Needed: the roof and both side walls of the control cabinet on a greenhouse vehicle, 30 a year. The cabinet must shed dripping water.

Datum: the cabinet's front lower edge, at mid width. Distances run back, sideways and up.
- Front wall: sheet 536.8 wide and 492.9 high, with 6 mm radii at its upper corners. Its outer face is at 0. A robot arm swings close by, so nothing may stand out in front of it.
- Rear console: folded sheet of the same width. From the bottom it rises at 575 back to 276.5 up, runs level forward to 511 back, then slopes through 460 back at 486.5 up to its top edge, 458.5 back and 492.7 up.
- A service door in each side: 342 wide, centred 195 back, from the bottom edge to 415.5 up, standing 1.4 proud of the wall on its gasket, with a gap of 1.5.
- A beacon for a 22.3 mm hole in the roof, 400 back and 145 to the left.
- Load: beacon and a remote control, under 0.5 kg.
- Front wall, console, door frames and a foot bar inside each side's lower edge, which holds the cabinet down, are steel and will be welded on.

Water comes from above, so I want no seam along the roof's side edges. Roof and sides are therefore one piece of 1.5 mm DC01, laser-cut flat and folded twice into a U. Three separate panels would need two long welds just where the drips run.

The U is 540 mm wide outside, which leaves 0.1 mm at each side of the front wall and console. Its inside bend radius of 6 mm follows the front wall's corners. The rear edges of the sides follow the console's step and slope, and the roof ends where the slope meets it, 460 mm back.

The door openings are 345 mm wide, for the 1.5 mm gap, and run out at the lower edge. That leaves only 22.5 mm of wall in front of each door. The hood is limp until front wall, console and door frames are welded in, and they then make it stiff.

The open edges are broken by 0.3 mm by hand.

The model, in CadQuery:

```python
"""Cabinet hood. x runs back, y to the right and z up; the brief's datum lies at x = 55, y = 0, z = 355.5."""

import math
import cadquery as cq

EDGE_BREAK = 0.3  # on open cut edges of pieces that are too large to tumble; done by hand after cutting
FRAME_TOP = 351
PANEL_HOLE = 22.3  # IEC 60947-5-1 mounting hole
DECK_Z = FRAME_TOP + 4
DECK_GAP = 0.5  # the cabinet stands this far above the vehicle's deck


class CABINET:
    x0 = 55  # clear of the robot arm
    x1 = 630
    half = 270
    bottom = DECK_Z + DECK_GAP
    top = 850
    t = 1.5
    r = 6
    ledge_z = 632
    ledge_x = 566
    brow_x = 515


class DOOR:
    x = 250
    z = 575
    w = 342
    h = 392
    gap = 1.5


BEACON_AT = (455, -145)


def edges_broken(blank, t):
    """A sheet piece with a chamfer on both edges of each cut."""
    across = lambda edge: math.isclose(edge.Length(), t, abs_tol=0.001)
    cuts = blank.faces().filter(lambda face: any(map(across, face.Edges())))
    return cuts.edges().filter(lambda edge: not across(edge)).chamfer(EDGE_BREAK)


C = CABINET
BROW_Z = C.top - C.t - C.r - 0.5  # where the sloped edge meets the roof's bend


def cabinet_hood_blank():
    side = [(C.x0, C.bottom), (C.x1, C.bottom), (C.x1, C.ledge_z), (C.ledge_x, C.ledge_z), (C.brow_x, BROW_Z), (C.brow_x, C.top + 1), (C.x0, C.top + 1)]
    door_top = DOOR.z + DOOR.h / 2 + DOOR.gap
    doorway = (
        cq.Workplane("XY", origin=(DOOR.x, 0, C.bottom))
        .box(DOOR.w + 2 * DOOR.gap, 2 * (C.half + 1), door_top - C.bottom, centered=(True, True, False))
        .edges("|Y and >Z")
        .fillet(6)
    )
    return (
        cq.Workplane("XY", origin=(0, 0, C.bottom))
        .box(C.x1 + 1, 2 * C.half, C.top - C.bottom, centered=(False, True, False))
        .edges("|X and >Z")
        .fillet(C.r + C.t)
        .faces("<X or >X or <Z")
        .shell(-C.t)
        .intersect(cq.Workplane("XZ").polyline(side).close().extrude(C.half + 1, both=True))
        .cut(doorway)
    )


def make_cabinet_hood():
    # The beacon's hole stays square for what sits in it.
    beacon_hole = cq.Workplane("XY", origin=(*BEACON_AT, C.top)).circle(PANEL_HOLE / 2).extrude(-C.t)
    return edges_broken(cabinet_hood_blank(), C.t).cut(beacon_hole)


result = make_cabinet_hood()
```
